By hand, a nurse fits and removes the holder of a dental handpiece on a robot's bracket, and a tool may be used for the last turn. This part pulls the two together with 2 kN.

Measure from the bracket's outer face, where it bears. The bracket has a 6.6 mm hole. The holder's M6 thread, in 304 stainless steel, begins 9.3 mm in and ends at 22.2 mm; the handpiece's motor lies just beyond, at 22.5 mm, and must not be touched. The bracket is 18 mm wide here. Gloves are wet with saline, and everything is wiped with disinfectant. 200 a year.

Clamping with 2 kN through a dry M6 thread takes about 0.3 x 0.006 x 2,000 = 3.6 N m, more than wet fingers give on a small head. So the head has flutes for running it in and a 5 mm hexagon socket, 4 mm deep, for the last turn.

Head and stud are turned in one piece from Nitronic 60 stainless steel (UNS S21800). It cuts more slowly than 303, which matters little at 200 a year; how long it stands saline is to be tested. Disinfectant strips the thread of any grease, and a dry stud of 303 can gall and seize in the holder's 304 thread. Nitronic 60 resists galling against 304 even when dry, so the thread needs no grease. The factor of 0.3 above is for a dry thread, and is to be checked on the first piece. The 2.4 N m that would do for a greased thread, at 0.2, would give only 2.4 / (0.3 x 0.006) = 1,300 N here. If the thread is greased all the same, 3.6 N m gives 3.6 / (0.2 x 0.006) = 3,000 N. The head is 16 mm across, inside the bracket's width, and 13 mm high. Its eight flutes are 1 mm deep and stop 3 mm before the bearing face, which stays a full circle.

The stud is 20 mm long. It engages 10.7 mm of thread and ends 2.5 mm short of the motor. An undercut of 4.6 mm diameter lets the thread run out beneath the head. At 2 kN it sees about 120 MPa in tension. At 3 kN it sees about 180 MPa, or up to 250 together with the twist, and the steel yields at about 345.

The part in FreeCAD (millimetres):

```python
"""Knob, of Nitronic 60, which resists galling in the holder's dry 304 thread."""

import FreeCAD as App
import Part
from FreeCAD import Vector
import math

LEAD = 0.5  # chamfer round the head's bearing face
KNOB, KNOB_HEIGHT, KNOB_STUD, KNOB_FLUTES, KNOB_COLLAR = 16, 13, (6, 20), 8, 3
KNOB_KEY = 5, 4  # its hexagon socket: across flats, deep; it is tightened to 3.6 N m, dry


def on_circle(d, z, count):
    """Places on a bolt circle, spread evenly from half a step."""
    places = []
    for k in range(count):
        turn = App.Rotation(Vector(0, 0, 1), (k + 0.5) * 360 / count)
        places.append(App.Placement(turn.multVec(Vector(d / 2, 0, z)), turn))
    return places


def revolved(points):
    """A half section (r, z) in the XZ plane, revolved about Z."""
    corners = [Vector(r, 0, z) for r, z in points]
    face = Part.Face(Part.makePolygon(corners + corners[:1]))
    return face.revolve(Vector(0, 0, 0), Vector(0, 0, 1), 360)


def knob_profile():
    r = KNOB_STUD[0] / 2
    return [
        (0, -KNOB_HEIGHT),
        (KNOB / 2 - 1, -KNOB_HEIGHT),
        (KNOB / 2, -KNOB_HEIGHT + 1),
        (KNOB / 2, -LEAD),
        (KNOB / 2 - LEAD, 0),
        (r - 0.7, 0),
        (r - 0.7, 2),
        (r, 2),
        (r, KNOB_STUD[1] - 0.6),
        (r - 0.6, KNOB_STUD[1]),
        (0, KNOB_STUD[1]),
    ]


def knob_hole():
    """What the drill takes away under the hexagon socket."""
    r, end = KNOB_KEY[0] / 2, -KNOB_HEIGHT + KNOB_KEY[1] + 2
    tip = end + r * math.tan(math.radians(31))
    return revolved([(0, -KNOB_HEIGHT), (r, -KNOB_HEIGHT), (r, end), (0, tip)])


part = revolved(knob_profile())
for at in on_circle(KNOB + 2, -KNOB_HEIGHT, KNOB_FLUTES):
    flute = Part.makeCylinder(2, KNOB_HEIGHT - KNOB_COLLAR)
    flute.Placement = at
    part = part.cut(flute)
part = part.cut(knob_hole())

key_radius = (KNOB_KEY[0] / 2 + 0.05) / math.cos(math.radians(30))
corners = [
    Vector(key_radius * math.cos(math.radians(60 * k)), key_radius * math.sin(math.radians(60 * k)), -KNOB_HEIGHT)
    for k in range(6)
]
socket = Part.Face(Part.makePolygon(corners + corners[:1])).extrude(Vector(0, 0, KNOB_KEY[1]))
part = part.cut(socket)

result = part
Part.show(result)
```
